Between a robot's round tool plate and the cross plate that carries its gripper, a post must bridge 329 mm. Six M12 socket screws in the tool plate, on R80 with heads of Ø18, must stay free for a key beside the post, and a hose clamp with an M8 stud 10 long goes on one side, 254 from the tool plate. The post bears 0.93 kNm of bending at that plate when a casting is held level and 2.2 kNm at the drive's peak, among hot castings that may knock it; 2,000 a year.

Both ends meet flat plates, so a straight piece of square tube does the job. I saw it from 90 x 90 x 6 mild steel, which welds well to both plates and is cheap to replace after a crash.

With its rounded corners the section modulus is about 49,000 mm³, so the peak moment bends it at 2.2 million / 49,000 = 45 MPa. That leaves plenty for knocks and for the welds. A square tube also gives the hose clamp a flat face, and its 6 mm wall is thick enough for an M8 thread, so no nut has to be held inside.

The screw heads begin 71 from the axis. The tube's rounded corners reach out to 59 and its flats to 45, so every screw can be reached with a straight key.

CAD program (CadQuery, mm):

```python
"""Tool post. z runs along its axis from the robot's wrist centre; the tool plate's face lies at z = 216, and the clamp's hole, 254 from it, at z = 470."""

import cadquery as cq

ADAPTER_TOP = 216
POST_SIDE = 90
POST_WALL = 6
POST_END = 545

bore = (
    cq.Workplane("XY", origin=(0, 0, ADAPTER_TOP))
    .rect(POST_SIDE - 2 * POST_WALL, POST_SIDE - 2 * POST_WALL)
    .extrude(POST_END - ADAPTER_TOP)
    .edges("|Z")
    .fillet(POST_WALL)
)
clamp_hole = cq.Workplane("XZ", origin=(0, POST_SIDE / 2, 470)).circle(8 / 2).extrude(14)

post = (
    cq.Workplane("XY", origin=(0, 0, ADAPTER_TOP))
    .rect(POST_SIDE, POST_SIDE)
    .extrude(POST_END - ADAPTER_TOP)
    .edges("|Z")
    .fillet(2 * POST_WALL)
    .cut(bore)
    .cut(clamp_hole)
)

result = post
```
